- Job: floor of a driverless stacker's battery bay, tying the chassis walls together. 150 a year.
- Datum: rear face of the bulkhead, on the centre line, at the top of the two support legs that the part lies on. x runs toward the forks.
- Side walls: inner faces at y = ±375. The back wall stands on the part at x = 234 to 242.
- Mast rails: x = 242 to 372, |y| = 252 to 312. They pass down to the legs, and the inner mast moves between them.
- Four battery rollers, 40 mm in diameter, lie along x at y = ±93 and ±279, 9 mm below the datum. With their axles they fill x = 0 to 212 and drop in from above. The 212 kg battery's underside is at z = 11. The axles lie in eight cradles of 8 mm plate, 58 mm wide, welded under the part at x = 0 to 8 and 204 to 212, so the part carries the battery's weight.
- Lift cylinders stand at x = 335, y = ±343, each on a 73 x 62 mm foot that is also joined to the rail. Each pushes down with up to 19 kN and has an M10 screw from below.
- Height encoder: two M6 screws at x = 312, y = ±48.
- Dry indoor use.

The part is flat and has to join many neighbours, so it is one laser-cut plate of 8 mm S235, welded in place. It stays 3 mm below the battery, which therefore rests on the rollers alone.

Four slots of 212 x 42 mm let the rollers and their axles drop in, with 1 mm beside each roller. They open toward the bulkhead, whose face closes them.

The rear edge stops at the rails' front, x = 242, so the rails can stand on the legs and the inner mast has free room. Only three areas reach on to x = 356. Two ears, 63 mm wide, fill the space between rail and side wall under the cylinder feet, with an 11 mm hole for each foot screw. A tongue in the middle narrows from 200 to 140 mm and carries the encoder on two M6 threads, so it needs no bracket.

The model, in FreeCAD:

```python
"""Deck. The rails pass it and stand on the legs; an ear lies under each cylinder, a tongue under the height encoder. The brief's datum lies at x = -407 here."""

import FreeCAD as App
import Part
from FreeCAD import Vector

LIGHT = 8
MAST_X = -100
OUTER_WIDTH = 130
OUTER_Y = 312
MAST_FRONT, MAST_BACK = MAST_X - OUTER_WIDTH / 2, MAST_X + OUTER_WIDTH / 2
CYLINDER_X = -72
CYLINDER_Y = 343
ENCODER_X = -95
ENCODER_PITCH = 96
BULKHEAD_X = -415
WALL_Y = 375
BED_Y = (-279, -93, 93, 279)
BED_ROLLER_D = 40
BED_X = (BULKHEAD_X + LIGHT, -195)
SIDES = (-1, 1)
CLEAR = {3: 3.4, 4: 4.5, 5: 5.5, 6: 6.6, 8: 9, 10: 11, 12: 13.5, 16: 17.5}


def slab(corners, t):
    """Extrudes an outline from the XY plane."""
    points = [Vector(x, y, 0) for x, y in corners]
    return Part.Face(Part.makePolygon(points + points[:1])).extrude(Vector(0, 0, t))


def block(x0, x1, y0, y1, z0, z1):
    return Part.makeBox(x1 - x0, y1 - y0, z1 - z0, Vector(x0, y0, z0))


def pegs(d, spots, length):
    """Cylinders that stand on the XY plane."""
    return [Part.makeCylinder(d / 2, length, Vector(x, y, 0)) for x, y in spots]


ENCODER_SCREWS = [(ENCODER_X, side * ENCODER_PITCH / 2) for side in SIDES]

back, way = MAST_BACK - 16, BED_ROLLER_D / 2 + 1
half = [(BULKHEAD_X + LIGHT, WALL_Y), (back, WALL_Y), (back, OUTER_Y), (MAST_FRONT, OUTER_Y), (MAST_FRONT, 100), (back, 70)]
deck = slab(half + [(x, -y) for x, y in half[::-1]], LIGHT)
cuts = [block(*BED_X, y - way, y + way, 0, LIGHT) for y in BED_Y]
cuts += pegs(6, ENCODER_SCREWS, LIGHT)
cuts += pegs(CLEAR[10], [(CYLINDER_X, side * CYLINDER_Y) for side in SIDES], LIGHT)
deck = deck.cut(cuts).removeSplitter()

result = deck
Part.show(result)
```
